A hollow motor shaft in a robot servo carries a magnetic encoder ring at its rear. The piece that holds the ring must come off so that the brake can be serviced. Datum: the brake's rear face; distances run rearward.
- Shaft: plain, 24.8 mm across, up to −3, then a thread of 24 × 0.5 mm from −2.1 to its end at 1.5.
- The brake's splined hub ends at −5 and is to be held there. The brake's bore round the shaft is 29.2 mm.
- Encoder ring: 34 × 42 × 1.5 mm, its top at 8.5; sensors pass 0.5 mm above it.
- An inner tube turns on a bearing of 25 × 32 × 4 mm, placed from 2 to 6, which this piece carries. The tube's own encoder ring, 31.5 mm across, turns inside this piece from 7 to 8.5.
- A fixed block leaves a 44 mm opening around it.
- Speed 2,000 rpm; magnetic material would disturb the reading.
- 200 a year.

Ring, bearing and shaft must share one axis, so this is a single turning. I choose 7075-T6: it isn't magnetic, and it is strong enough for a fine thread only 3.1 mm long.

The thread pulls the hub on, but it doesn't centre it. A plain bore of 24.82 mm does that on the plain part of the shaft. The neck around it is 28.2 mm across, which leaves 0.5 mm inside the brake, and its end bears on the splined hub and holds it in place.

Behind the brake the body widens to 42 mm, 1 mm clear of the block all round. A 32.02 mm seat takes the bearing's outer ring, which is glued in. The bore keeps that size to the rear face and clears the tube's encoder ring by 0.26 mm all round. The encoder ring is bonded over a 33.97 mm collar and rests on the body at 7 mm, so its top comes to 8.5.

A slot 2.5 mm wide and 1 mm deep across the rear face takes a key. It cuts only the collar's wall, which is 1 mm thick, so the key has two flanks of about 1 mm² to push on. Medium threadlocker all round the thread, at some 10 N/mm², would take 28 N m to break loose. That is 850 N on each flank, and the alloy yields at about 500 N/mm². So the thread gets low-strength threadlocker, on a quarter of its round only: at some 5 N/mm² it lets go at 3.5 N m, or about 110 N a flank. With that, the hub stays put in both directions and still unscrews.

The model, in FreeCAD:

```python
"""Motor encoder hub large. Screwed on by a slotted key, with threadlocker; it comes off with its ring, so that brake and gear can be reached.
z runs rearward from the servo's output face; the brake's rear face, the brief's datum, is at z = 120."""

import FreeCAD as App
import Part
from FreeCAD import Vector

EDGE = 0.4  # lead-in chamfer
SEAT, PILOT = 0.02, 0.03  # a seat is H7 over, a pilot f7 under its size
RUN_GAP = 0.5
LIP = 1
HUB_NECK = 5
HUB_PILOT = 2
HUB_RELIEF = 0.9
HUB_SLOT = (2.5, 1)
ENCODER_TOP, ENCODER_T = 8.5, 1.5

steady_d, steady_w = 32, 4  # carries the cable tube at its encoder ring
shaft_d = 25
brake_hub = 28.6
bore, d = 34, 42  # bore and outside of the motor's encoder ring
brake_seat = shaft_d - 0.2
end_d = shaft_d - 1  # both shaft ends

z_encoder = 120
z_neck = z_encoder - HUB_NECK
z_top = z_encoder + ENCODER_TOP
z_rings = z_top - ENCODER_T
z_steady = z_rings - LIP - steady_w
z_tail = z_steady - RUN_GAP


def half_section(outside, inside):
    """The face of a turned piece, from two rows of corners (diameter, z, chamfer), both with z rising."""
    corners = [*outside, *reversed(inside)]
    places = [Vector(c[0] / 2, 0, c[1]) for c in corners]
    points = []
    for i, (corner, place) in enumerate(zip(corners, places)):
        if len(corner) == 3:
            for neighbour in (places[i - 1], places[(i + 1) % len(places)]):
                points.append(place + (neighbour - place).normalize() * corner[2])
        else:
            points.append(place)
    return Part.Face(Part.makePolygon(points + [points[0]]))


neck, seat, z_body = brake_hub - 0.4, steady_d + SEAT, z_encoder + RUN_GAP
z_thread = z_neck + HUB_PILOT + HUB_RELIEF + RUN_GAP

section = half_section(
    [(neck, z_neck, 0.3), (neck, z_body), (d, z_body, EDGE), (d, z_rings), (bore - PILOT, z_rings), (bore - PILOT, z_top, 0.2)],
    [(brake_seat + SEAT, z_neck, 0.3), (brake_seat + SEAT, z_thread), (end_d, z_thread), (end_d, z_tail),
     (steady_d - 2, z_tail), (steady_d - 2, z_steady), (seat, z_steady), (seat, z_top, 0.3)])

hub = section.revolve(Vector(0, 0, 0), Vector(0, 0, 1), 360)

slot_w, slot_depth = HUB_SLOT
slot = Part.makeBox(2 * d, slot_w, slot_depth, Vector(-d, -slot_w / 2, z_top - slot_depth))

result = hub.cut(slot)
Part.show(result)
```
